A delivery robot's plastic wheel liner is held at each foot by one M4x12 screw, and this part gives that screw its thread. It stands on the robot's steel base plate, close to the plate's straight outer edge. The screw runs level and square to that edge, 11 mm above the plate's top face and 27 mm from the corner of the wheel opening. The liner's inner face stands 3.4 mm outside the plate's edge, and a 3 mm body skirt is clamped between. Someone may kick the liner, so allow 200 N at the screw, square to the edge. The floor is dry and indoors. 2,000 are needed a year.

A small upright of 5 mm S235 does this. It is cut by laser, welded to the base plate and then tapped, so that welding heat and spatter do not spoil the thread.

It is 24 mm wide and 24 mm high, with the hole 11 mm above its foot. The M4 thread runs through the full 5 mm, which is about seven turns.

A 200 N kick bends the tab at its foot with 200 × 11 = 2,200 N mm. The section there is 24 × 5²/6 = 100 mm³, so the stress is 22 MPa, far below the steel's 235. The tab's outer face stands 0.1 mm inside the plate's edge, where the skirt leaves no room for a bead, so the weld runs along the inner face and both ends. With a 3 mm throat the inner bead alone has 24 × 3²/6 = 36 mm³ and takes 61 MPa, which holds too. The width leaves 15 mm to the wheel opening, room enough for the weld. The tab has no bend and no second hole, so it can be cut from scrap between larger plates.

The model, in build123d:

```python
"""Arch tab."""

from build123d import *

ARCH_SCREW = (128, 42)
FRAME_T = 6
PLATE = 5
BASE_Z = 25
TOP_Z = 103
FLOOR = BASE_Z + FRAME_T
TAB_W = 24
WALL_H = TOP_Z - FLOOR


def upright(start, end, height=WALL_H):
    """A plate that stands on the base, drawn flat: x along it, y the height over the ground under the robot. The base plate's top face is at y = FLOOR."""
    return Pos((start + end) / 2, FLOOR + height / 2) * Rectangle(end - start, height, mode=Mode.PRIVATE)


start = -TAB_W / 2
end = TAB_W / 2
height = TAB_W
hole = 4
at = (0, ARCH_SCREW[1])

with BuildPart() as part:
    with BuildSketch():
        add(upright(start, end, height))
        if hole:
            with Locations(at):
                Circle(hole / 2, mode=Mode.SUBTRACT)
    extrude(amount=PLATE)

result = part.part
```
